- Corner upright of a drone's battery cage; all four corners take the same piece.
- Heights are from the cage floor, in mm. Floor to roof is 124.5.
- The floor and the 1 mm roof each have a 3.4 hole on the post's axis.
- The side panel has 3.4 holes at 28, 74 and 116. The end panel, square to it, has them at 19, 65 and 107. All are on the post's centreline.
- The rear gate's lock has an M3 stud, 8 long, at 42, square to the end face.
- The battery slides past with 11 mm between it and the side panel.
- Worst load: the stud pulls with 390 N when the battery is thrown back at 10 g.
- 480 a year.

Eleven millimetres between battery and panel leave room for a 10 mm square bar with 1 mm to spare. Its two corners toward the battery are bevelled by 2 mm, so a pack pushed in slightly askew slides past.

The post is mostly a set of threads. M3 holes run right through in both directions, so one piece serves every corner when turned round. The heights are staggered, which keeps the crossing holes apart. The stud's pull of 390 N over 8 mm of thread is about 10 MPa in shear.

The lower end is tapped 7.5 mm deep. The upper end is drilled only 6.4 mm, because the cross-hole at 116 lies just below.

The bar is sawn to 124.5 mm and drilled and tapped in a jig. 6061 cuts clean threads and is strong enough. Tumbling and anodising finish it.

The model, in build123d:

```python
"""Cage post."""

from typing import NamedTuple
from build123d import *

POST = 10
CAGE_H = 124.5
END_SCREWS = (19, 65, 107)
SIDE_SCREWS = (28, 74, 116)
POST_BEVEL = 2
GATE_Z = 42
X, Y, Z = Vector(1, 0, 0), Vector(0, 1, 0), Vector(0, 0, 1)
ON_BASE = (Align.CENTER, Align.CENTER, Align.MIN)
PITCH = {2: 0.4, 3: 0.5, 4: 0.7, 5: 0.8, 6: 1, 8: 1.25, 10: 1.5, 14: 1.5}  # thread pitch for each diameter; the post has M3 only


class Bore(NamedTuple):
    """A drilled hole: its mouth, its way in, and how deep it is tapped."""
    at: tuple
    along: Vector
    d: float
    depth: float
    thread: float = 0


def rod(at, along, d, length, mode=Mode.ADD):
    with Locations(Plane(at, z_dir=along)):
        Cylinder(d / 2, length, align=ON_BASE, mode=mode)


def drill(bores):
    for b in bores:
        rod(b.at, b.along, b.d, b.thread or b.depth, Mode.SUBTRACT)
        if 0 < b.thread < b.depth:
            rod(b.at, b.along, b.d - PITCH[b.d], b.depth, Mode.SUBTRACT)


def outline(points, plane=Plane.XY, corner=0):
    if sum(a[0] * b[1] - b[0] * a[1] for a, b in zip(points, [*points[1:], points[0]])) < 0:
        points = points[::-1]
    with BuildSketch(plane) as shape:
        Polygon(*points, align=None)
        if corner:
            fillet(shape.vertices(), corner)
    return shape.sketch


def mirrored(half):
    return [*half, *[(-x, y) for x, y in reversed(half)]]


def end_taps(length):
    return [Bore((0, 0, 0), Z, 3, 10, 7.5), Bore((0, 0, length), -Z, 3, 10, 7.5)]


CAGE_POST_BORES = [*end_taps(CAGE_H)[:1], Bore((0, 0, CAGE_H), -Z, 3, 6.4, 4.8), *[Bore((0, -POST / 2, z), Y, 3, POST, POST) for z in (*END_SCREWS, GATE_Z)],
                   *[Bore((-POST / 2, 0, z), X, 3, POST, POST) for z in SIDE_SCREWS]]
POST_SECTION = [(y, x) for x, y in mirrored([(POST / 2 - POST_BEVEL, -POST / 2), (POST / 2, POST_BEVEL - POST / 2), (POST / 2, POST / 2)])]

with BuildPart() as post:
    extrude(outline(POST_SECTION), CAGE_H)
    drill(CAGE_POST_BORES)

result = post.part
```
